A sealed gearbox sits inside the hull of a pool machine, with a threaded nose out through the wall. This piece, on the outside, holds it there.
- Nose: M22 x 1, standing 4 mm proud of the hull's outer face, with the output shaft turning inside it.
- Hole in the 3 mm wall: an oval that reaches up to 16.1 mm from the nose's axis.
- Pull: about 200 N, to keep the O-ring inside squeezed.
- A wheel turns 5.2 mm off the hull face, measured at the shaft. The face and the nose lean 1 degree to the wheel, so the gap narrows toward the top. Free radius 28 mm.
- One of the three places faces another hull 187 mm away, so the tool must come in from the side.
- Pool water, salt, sun; removable for repair.
- Required: 60,000 a year.

The nose already has a thread, so the simplest holder is a ring nut. It is 4 mm thick, flush with the end of the nose, and leaves 1.2 mm to the wheel at the shaft. At the top of the rim the lean takes 19 x tan 1° = 0.3 mm of that, and 0.9 mm is left. At 38 mm across it covers the oval hole with 2.9 mm to spare at the worst end.

ASA stands sun and pool water. About 3 mm of M22 thread carries 200 N at 200 / (π x 22 x 3) = 1 MPa, so metal would buy nothing. The ring is moulded with a cored bore, which is then drilled and tapped; an unscrewing core would cost more in the mould than a quick tapping step. A chamfer at the bore's foot starts the thread.

A hexagon of the same reach would measure only 16.5 mm from centre to flat and barely cover the oval. Eight blind holes, 4 mm across and 2.6 mm deep, take a flat pin spanner, which can be reset every eighth of a turn.

The part in build123d (millimetres):

```python
"""Drive plate. A ring nut; z = 0 lies on the hull. It is turned by a flat pin spanner, which has room between the hulls."""

import math
from build123d import *

WALL = 3.0  # the hull's wall
DRAFT = 1.0
LEAN = math.tan(math.radians(DRAFT))
NOSE_D = 22
NOSE_TOP = 7
PLATE_R, PLATE_THICK, PLATE_CHAMFER = 19, NOSE_TOP - WALL, 0.4
SPANNER_HOLES, SPANNER_R, SPANNER_D, SPANNER_DEEP = 8, 15.3, 4, 2.6


def outline(corners):
    """A face through corners (x, y, radius)."""
    face = Face(Wire.make_polygon([c[:2] for c in corners]))
    face = face if face.normal_at().Z > 0 else Face(Wire.make_polygon([c[:2] for c in reversed(corners)]))
    for x, y, radius in corners:
        if radius:
            face = face.fillet_2d(radius, [face.vertices().sort_by_distance((x, y, 0))[0]])
    return face if face.normal_at().Z > 0 else -face


def pins(points, root, tip, d, angle=DRAFT):
    """Bosses or cored holes along z, d across at the tip and wider at the root."""
    high, way = abs(tip - root), math.copysign(1, tip - root)
    planes = [Plane((x, y, root), z_dir=(0, 0, way)) for x, y in points]
    if not angle:
        return [Solid.make_cylinder(d / 2, high, p) for p in planes]
    return [Solid.make_cone(d / 2 + high * math.tan(math.radians(angle)), d / 2, high, p) for p in planes]


bore = NOSE_D

r, lead = bore / 2, NOSE_D / 2 + PLATE_CHAMFER
with BuildPart() as plate:
    with BuildSketch(Plane.XZ):
        add(outline([(lead, 0, 0), (PLATE_R, 0, 0), (PLATE_R - PLATE_THICK * LEAN, PLATE_THICK, 0.8), (r, PLATE_THICK, 0), (r, lead - r, 0)]))
    revolve(axis=Axis.Z)
    with PolarLocations(SPANNER_R, SPANNER_HOLES):
        add(pins([(0, 0)], PLATE_THICK + 1, PLATE_THICK - SPANNER_DEEP, SPANNER_D), mode=Mode.SUBTRACT)

result = plate.part
```
